A 2.4 kg circuit breaker, 105 mm wide, 150 mm high and 70 mm deep, has to stand upright on a steel deck in a battery cabinet, and its mount is what you are to design; 1,200 are needed a year. Measured from the deck and the middle of the breaker's back, it is held by two M5 screws from the front at heights of 22 and 130 mm, and has four insulated 24 mm studs pointing backward, 35 mm either side at 28 and 124 mm. Copper bars at 545 V begin 30 mm behind the breaker's back and 8 mm above the deck. A hand throws the toggle up or down with as much as 100 N, 96 mm in front of the breaker's back.

The toggle force decides the shape. 100 N at 96 mm is 9.6 Nm, and a plain 2 mm plate bent at its foot would see about 140 MPa and flex at every throw. Two cheeks folded 40 mm forward stand on the deck beside the breaker and bring that down to about 12 MPa.

The mount is 2 mm galvanised steel, laser cut and folded, and welded to the deck by its foot and cheeks. The cheeks are 110 mm apart inside, which leaves 2.5 mm each side of the breaker. The foot runs backward to 25 mm, so it ends 5 mm before the plane of the live bars and lies below them.

Four 27 mm holes pass the studs with 1.5 mm all round. The breaker's screws go into clinched M5 nuts, because the rear of the plate is out of reach once the bars are in. The lower corners are relieved, so the folds do not meet.

The part in CadQuery (millimetres):

```python
"""Breaker mount."""

import cadquery as cq

FRAME_T = 2
M5 = 5
M6 = 6
M8 = 8
NUT_SEAT = {M5: 6.4, M6: 8.75, M8: 10.5}
BREAKER = (105, 70, 150)
POLE_X = 35
TERMINAL_Z = (28, 124)
TERMINAL_D = 24
BREAKER_SCREWS = (22, 130)
MOUNT_W = 114
MOUNT_FOOT = 25
CHEEK = 40
SIDES = (-1, 1)


def upright(w, h, t, cheek):
    """Stands on the deck by a foot toward +y and two cheeks toward -y."""
    x, relief = w / 2, 2.5 * t
    bend = 2 * t  # outer radius; the inner one is t
    foot = (
        cq.Workplane("YZ")
        .moveTo(0, h)
        .lineTo(0, bend)
        .tangentArcPoint((bend, 0), relative=False)
        .lineTo(MOUNT_FOOT, 0)
        .lineTo(MOUNT_FOOT, t)
        .lineTo(bend, t)
        .tangentArcPoint((t, bend), relative=False)
        .lineTo(t, h)
        .close()
        .extrude(x - relief, both=True)
    )
    cheeks = (
        cq.Workplane("XY", origin=(0, 0, relief))
        .moveTo(x, -cheek)
        .lineTo(x, t - bend)
        .tangentArcPoint((x - bend, t), relative=False)
        .lineTo(bend - x, t)
        .tangentArcPoint((-x, t - bend), relative=False)
        .lineTo(-x, -cheek)
        .lineTo(t - x, -cheek)
        .lineTo(t - x, t - bend)
        .tangentArcPoint((bend - x, 0), relative=False)
        .lineTo(x - bend, 0)
        .tangentArcPoint((x - t, t - bend), relative=False)
        .lineTo(x - t, -cheek)
        .close()
        .extrude(h - relief)
    )
    cheek_feet = (
        cq.Workplane("XY", origin=(0, -(cheek + relief) / 2, 0))
        .rarray(w - t, 1, 2, 1)
        .rect(t, cheek - relief)
        .extrude(relief)
    )
    return foot.union(cheeks).union(cheek_feet)


TERMINALS = [(s * POLE_X, z) for s in SIDES for z in TERMINAL_Z]

# Its holes pass the breaker's rear studs
holes = (
    cq.Workplane("XZ")
    .pushPoints([(0, z) for z in BREAKER_SCREWS])
    .circle(NUT_SEAT[M5] / 2)
    .pushPoints(TERMINALS)
    .circle((TERMINAL_D + 3) / 2)
    .extrude(FRAME_T, both=True)
)

result = upright(MOUNT_W, BREAKER[2], FRAME_T, CHEEK).cut(holes)
```
